Please design the metal core of a prosthetic fingertip. From its joint axis (x to the tip, z to the back) the finished tip must end at x = 28.5 mm, including a stretchy rubber pad that is pushed on by hand and must stay on.

The neighbouring bone ends in a tongue 4 mm wide and 4 mm in radius about the axis. Its palm side is cut back to an arc of 4 mm about a point 1.2 mm from the axis, at 65° above x with the finger straight. That leaves about 2.9 mm below the axis, so that the link's eye and the metal round its pin pass beneath. A 3.46 mm barrel goes through the tongue and the tip, with caps 10 mm across and 1.1 thick that stand 8.8 mm apart. The tip swings 62° toward the palm. A link 2 mm thick, its eye 2.25 mm in radius, moves it through a 2 x 8 mm pin, 5.8 mm from the axis at 84° below x.

With 68 kg square on the tip the link pulls up to 4,150 N. Every gram here slows the finger's spring return. Rain and sweat are normal; 200 a year.

Low weight at the finger's end and 667 N on it call for titanium grade 5, milled, with reamed holes.

The fork is 8.8 mm wide with a 4.2 mm slot for the tongue. The body beside it is 11 mm wide, so the 1.1 mm caps sit flush in it. Two lugs below the fork stand close on either side of the link, with a 2.2 mm slot between them, so the pin is short in bending.

A blind 5 mm bore from the joint end hollows the core to x = 22.7. The thinnest wall is about 0.6 mm. Bending is worst near x = 16: 8.3 N m on a tube of 6.3 by 5 mm gives about 560 MPa, against 830.

The metal ends at x = 24 and leaves 4.5 mm for rubber. Before that it narrows to 6.2 mm and swells again to 7 mm, a bulb that the stretched pad has to climb before it can slip off.

The part in CadQuery (millimetres):

```python
"""Tip segment 105."""

import math
import cadquery as cq

TIP = 28.5
PLAY = 0.1  # between faces that slide
CORNER = 0.8
THROUGH = 20  # wider than any finger
TIP_EYE = (5.8, -84)
LINK_T = 2
TIP_EYE_R = 2.25
TIP_LUG_R = 2.1
SLOT_W = LINK_T + 2 * PLAY
PIN_HOLE = 2.03
TIP_PIN = 8
BORE = 3.5
CAP_D = 10
EAR_R = 5
TIP_FORK = 8.8
TONGUE_W = 4
TONGUE_R = 4
TONGUE_GAP = 0.3
TIP_FLOOR = -3.4
TIP_LUG_ROOT = (6, -3.4)
TIP_ROWS = ((0, 5.5, -5.1, 5.1, 3.4), (4, 5.6, -5.1, 4.9, 2.7), (7.5, 5.5, -5, 4.5, 2.4), (11.5, 3.5, -3.8, 3.4, 2))
NOSE_ROWS, NOSE_END = ((-10.5, 3.1, -3.3, 2.9, 2), (-7.5, 3.5, -3.7, 3.3, 2), (0, 1.2, -1.4, 1, 2)), -4.5  # from the fingertip: a bulb keeps the pad on
TIP_HOLLOW_END = -5.8
TIP_HOLLOW_Z = -0.2
TIP_HOLLOW = 5


def polar(radius, angle):
    return radius * math.cos(math.radians(angle)), radius * math.sin(math.radians(angle))


def blend(rows, x):
    """The row at x, on curves that pass through the given rows and never overshoot them."""
    k = min(max(sum(row[0] <= x for row in rows) - 1, 0), len(rows) - 2)

    def slope(i, column):
        rates = [(rows[j + 1][column] - rows[j][column]) / (rows[j + 1][0] - rows[j][0]) for j in (max(i - 1, 0), min(i, len(rows) - 2))]
        return 2 * rates[0] * rates[1] / sum(rates) if rates[0] * rates[1] > 0 else 0

    step = rows[k + 1][0] - rows[k][0]
    t = (x - rows[k][0]) / step
    return [(1 + 2 * t) * (1 - t) ** 2 * rows[k][c] + t * t * (3 - 2 * t) * rows[k + 1][c]
            + step * t * (1 - t) * ((1 - t) * slope(k, c) - t * slope(k + 1, c)) for c in range(1, len(rows[0]))]


def spaced(start, end, count):
    return [start + (end - start) * k / count for k in range(count + 1)]


def oval(angle, fullness):
    c, s = polar(1, angle)
    reach = (abs(c) ** fullness + abs(s) ** fullness) ** (-1 / fullness)
    return reach * c, reach * s


def hoop(points):
    return cq.Wire.assembleEdges([cq.Edge.makeSpline(points, periodic=True, parameters=list(range(len(points) + 1)))])


def finger_section(x, half, palm, back, fullness):
    ring = [oval(-90 + 15 * k, fullness) for k in range(24)]
    return hoop([cq.Vector(x, half * u, (back + palm) / 2 + (back - palm) / 2 * v) for u, v in ring])


def finger_skin(rows, start, end):
    return cq.Solid.makeLoft([finger_section(x, *blend(rows, x)) for x in spaced(start, end, round((end - start) / 2))])


def shifted(rows, x):
    return tuple((row[0] + x, *row[1:]) for row in rows)


def side_view(y=0):
    return cq.Workplane("XZ", origin=(0, y, 0))


eye = polar(*TIP_EYE)

skin = cq.Workplane(obj=finger_skin(TIP_ROWS + shifted(NOSE_ROWS, TIP), 0, TIP))
segment = skin.cut(cq.Workplane("YZ", origin=(TIP + NOSE_END, 0, 0)).rect(40, 40).extrude(20))

# Ears, with room for the caps on both sides
for side in (1, -1):
    segment = segment.cut(side_view(side * (TIP_FORK + 10) / 2).circle(CAP_D / 2 + 1.5 * PLAY).extrude(5, both=True))
segment = segment.union(side_view().circle(EAR_R).extrude(TIP_FORK / 2, both=True))

# Room for the tongue
tongue_room = TONGUE_W + 2 * PLAY
segment = segment.cut(side_view().circle(TONGUE_R + TONGUE_GAP).extrude(tongue_room / 2, both=True))
segment = segment.cut(cq.Workplane("XY").box(9, tongue_room, 18).translate((-4.5, 0, 0)))

# Lugs under the tongue, close on both sides of the link
dx, dz = polar(TIP_LUG_R, -50)
lug = (
    side_view().center(*eye).circle(TIP_LUG_R).extrude(TIP_PIN / 2, both=True)
    .union(
        side_view()
        .polyline([(eye[0] + dx, eye[1] + dz), TIP_LUG_ROOT, (eye[0], TIP_FLOOR)])
        .close()
        .extrude(TIP_PIN / 2, both=True)
    )
)
segment = segment.union(lug)

# Slot for the link
slot_start, slot_end = -5, eye[0] + TIP_EYE_R + CORNER
slot = (
    cq.Workplane("XY")
    .box(slot_end - slot_start, SLOT_W, 9)
    .edges("|Z")
    .fillet(CORNER)
    .translate(((slot_start + slot_end) / 2, 0, -4.5))
)
segment = segment.cut(slot)

# Hollow along the finger
segment = segment.cut(
    cq.Workplane("YZ", origin=(TIP + TIP_HOLLOW_END, 0, TIP_HOLLOW_Z)).circle(TIP_HOLLOW / 2).extrude(-TIP)
)

# Holes across the finger
for centre, d in (((0, 0), BORE), (eye, PIN_HOLE)):
    segment = segment.cut(side_view().center(*centre).circle(d / 2).extrude(THROUGH / 2, both=True))

result = segment
```
